We need a small anchor for a cable harness in the base of a robot. The harness is a soft bundle up to 25 mm across. It runs level, its axis 30 mm above a 2 mm steel floor plate, and just beyond this point it turns up through the robot's rotating waist. The anchor must stop the waist's twist and a fitter's tug from reaching the plugs behind it.

The plate has two M4 clinch nuts, 28 and 44 mm to one side of the harness axis, in a line square to it. A cable tie is closed by hand through a window behind and above, so its loop must be easy to reach. The ceiling is 56 mm above the plate. The space is dry and closed. Make 1,500 a year.

The bundle must be held 30 mm up, beside the nuts, so an angle is enough: a foot on the plate and an upright next to the cables. It is laser-cut from 2 mm steel, bent once and zinc-plated, which needs no tool of its own.

The upright's face stands 12.2 mm from the harness axis, so the bundle bears against it when tied. A 14 × 6 mm slot lies 19 to 25 mm above the plate. The tie passes through it and over the top edge at 42 mm, gripping the strip between, so it cannot slide off upwards.

The part is 28 mm wide along the cables, which gives the foot a base against a pull in that direction. Two 4.5 mm holes take the M4 screws. The nearer is 14 mm from the upright, which leaves room for a key. Outer corners are rounded to 3 mm to spare the cables and hands.

The model, in build123d:

```python
"""Tie bridge. Its foot lies on the floor plate at z = 0; the harness axis runs along y, at x = 14 and z = 30."""

import math
from collections import namedtuple
from build123d import *

CUT = Mode.SUBTRACT
Fold = namedtuple("Fold", "thickness radius angle")  # one bend, along the flat's y axis
CLEAR = {3: 3.4, 4: 4.5, 5: 5.5, 6: 6.6, 8: 9, 10: 11}
BRIDGE = Fold(2, 2, 90)
BRIDGE_SCREWS = [(-14, 0), (-30, 0)]


def plane_at(axis, level):
    """The plane across an axis. Places on it are (y, z), (x, z) or (x, y)."""
    return {"X": Plane.YZ.offset(level), "Y": Plane.XZ.offset(-level), "Z": Plane.XY.offset(level)}[axis]


def unit(side):
    return Vector(*[(axis == side[1]) * (1 if side[0] == "+" else -1) for axis in "XYZ"])


def outline(*corners):
    """A polygon; a third number rounds that corner."""
    face = Face(Wire.make_polygon([corner[:2] for corner in corners]))
    for corner in corners:
        if len(corner) > 2:
            face = face.fillet_2d(corner[2], [face.vertices().sort_by_distance((*corner[:2], 0))[0]])
    return face


def oblong(wide, high, corner=0, centre=(0, 0)):
    return outline(*[(centre[0] + u * wide / 2, centre[1] + v * high / 2, corner)[:3 if corner else 2] for u, v in ((1, 1), (-1, 1), (-1, -1), (1, -1))])


def pad(sketch, axis, start, end, draft=0, edge=0):
    """A sketch extruded along an axis from start to end, with draft, and rounded at the end."""
    way = unit(("+" if end > start else "-") + axis)
    face = plane_at(axis, start) * sketch
    with BuildPart() as feature:
        extrude(face if face.normal_at().dot(way) > 0 else -face, abs(end - start), taper=draft)
        if edge:
            fillet(feature.faces().sort_by(Axis((0, 0, 0), way))[-1].edges(), edge)
    return feature.part


def pierced(sketch, *rows):
    """A flat with rows of holes: (diameter, places)."""
    with BuildSketch() as flat:
        add(sketch)
        for d, places in rows:
            with Locations(*places):
                Circle(d / 2, mode=CUT)
    return flat.sketch.face()


def half_allowance(fold):
    return math.radians(fold.angle) * (fold.radius + (0.38 if fold.radius <= fold.thickness else 0.43) * fold.thickness) / 2


def bridge_flat():
    return pierced(outline((-38, -14, 3), (40, -14, 3), (40, 14, 3), (-38, 14, 3)) - oblong(6, 14, 2, (20, 0)), (CLEAR[4], BRIDGE_SCREWS))


flat = bridge_flat()
fold = BRIDGE

half, far = half_allowance(fold), 1000
hinge = Axis((-half, 0, fold.thickness + fold.radius), (0, -1, 0))
with BuildPart() as sheet:
    extrude((flat & oblong(far, far, centre=(-half - far / 2, 0))).faces(), fold.thickness, dir=(0, 0, 1))
    revolve(sheet.faces().filter_by(Axis.X).group_by(Axis.X)[-1], hinge, fold.angle)
    leg = (flat & oblong(far, far, centre=(half + far / 2, 0))).faces()[0]
    add(pad(Pos(-2 * half, 0) * leg, "Z", 0, fold.thickness).rotate(hinge, fold.angle))

result = sheet.part
```
